A palletizing robot stands on a welded pedestal, and this part is the face between the two. From the robot's vertical axis, its cast foot covers x −352 to 415 and y ±305 mm. It has clearance holes for eight M20 screws at (±270, ±240) and (±228, ±274), and 16 mm dowel holes at (−300, 278) and (300, −278). The screws reach 24 mm below the foot. Floor anchors stand underneath at (±300, ±150) and (±130, ±255) and must be drilled and tightened from above before the robot arrives. A 38 mm cable bundle comes down near x = 244, y = 0, and loops under the axis, where it twists half a turn each way. A runaway arm can tip the joint with about 30 kN m. The hall is dusty; 200 are needed a year.

The robot needs a flat, stiff seat with threads in it, so I use S235 plate, 30 mm as bought and 28 mm once milled, which takes the screws' full 24 mm in through threads. Tipped squarely with 30 kN m, the outer screws are each pulled with 30,000 × 0.27 / 0.5 = 16 kN. Tipped over a corner, the worst one sees about 21 kN, which is still light for an M20.

The outline follows the robot's foot, with its corners cut off. Plasma cuts the profile, a 440 mm manhole and a notch out to x = 295, so the cable bundle can hang and twist without touching an edge. Eight 46 mm holes stand over the anchors and pass a drill and a socket.

Welding pulls a plate out of flat. The upper face is therefore milled, and the M20 threads made, after the pedestal is welded. The two reamed dowel holes are blind, 22 mm deep, and lie on a diagonal, as far apart as the foot allows. Two round pins 818 mm apart would jam in the foot on a few hundredths of error, so the pin at (300, −278) is a diamond pin, with its lands across the line to the other; retaining compound keeps it from turning. Both outer rims are broken by 0.5 mm for the hands that guide it; at 68 kg before milling, it hangs from a hoist. Hands and cables also pass the manhole, the notch and the anchor holes, where a sharp rim would cut them, so both rims of each are broken by 0.5 mm too, the upper ones after milling.

The part in CadQuery (millimetres):

```python
"""Pedestal top."""

import cadquery as cq


def corners(x, y):
    return [(x, y), (-x, y), (-x, -y), (x, -y)]


def both_sides(half):
    return half + [(x, -y) for x, y in half[::-1]]


EDGE_BREAK = 0.5  # on the cut edges that a hand meets, where a piece is too large to be tumbled
BASE_X = 352
BASE_Y = 305
BASE_CORNER = 30
BASE_REAR = 340
BOX_X = 415
BOX_Y = BASE_Y - BASE_CORNER
HALF_FOOTPRINT = [(-BASE_X, BOX_Y), (BASE_CORNER - BASE_X, BASE_Y), (BASE_REAR - BASE_CORNER, BASE_Y), (BASE_REAR, BOX_Y), (BOX_X, BOX_Y)]
PEDESTAL_TOP = 28
MANHOLE_R = 220
BASE_BOLTS = corners(270, 240) + corners(228, 274)
BASE_BOLT_D = 20
BASE_CORNER_HOLES = corners(300, 278)  # in the robot's foot: two for dowels, and two tapped for jacking screws, which press on this plate
BASE_DOWELS = BASE_CORNER_HOLES[1::2]  # the first is round; the second is a diamond pin, in a like hole
BASE_DOWEL_D = 16
BASE_DOWEL_LENGTH = 40

ANCHORS = corners(300, 150) + corners(130, 255)
ANCHOR_ACCESS_D = 46
HARNESS_NOTCH = (150, 295, -50, 50, 30)

x0, x1, y0, y1, notch_radius = HARNESS_NOTCH
notch = (
    cq.Workplane("XY")
    .moveTo((x0 + x1) / 2, (y0 + y1) / 2)
    .rect(x1 - x0, y1 - y0)
    .extrude(PEDESTAL_TOP)
    .edges("|Z")
    .fillet(notch_radius)
)
windows = (
    cq.Workplane("XY")
    .circle(MANHOLE_R)
    .extrude(PEDESTAL_TOP)
    .union(notch)
    .pushPoints(ANCHORS)
    .circle(ANCHOR_ACCESS_D / 2)
    .extrude(PEDESTAL_TOP)
)

plate = (
    cq.Workplane("XY")
    .polyline(both_sides(HALF_FOOTPRINT))
    .close()
    .extrude(PEDESTAL_TOP)
    .cut(windows)
    .faces("<Z or >Z")
    .edges()
    .chamfer(EDGE_BREAK)
)

result = (
    plate.faces(">Z")
    .workplane(origin=(0, 0, PEDESTAL_TOP))
    .pushPoints(BASE_BOLTS)
    .hole(BASE_BOLT_D)
    .faces(">Z")
    .workplane(origin=(0, 0, PEDESTAL_TOP))
    .pushPoints(BASE_DOWELS)
    .hole(BASE_DOWEL_D, BASE_DOWEL_LENGTH / 2 + 2)
)
```
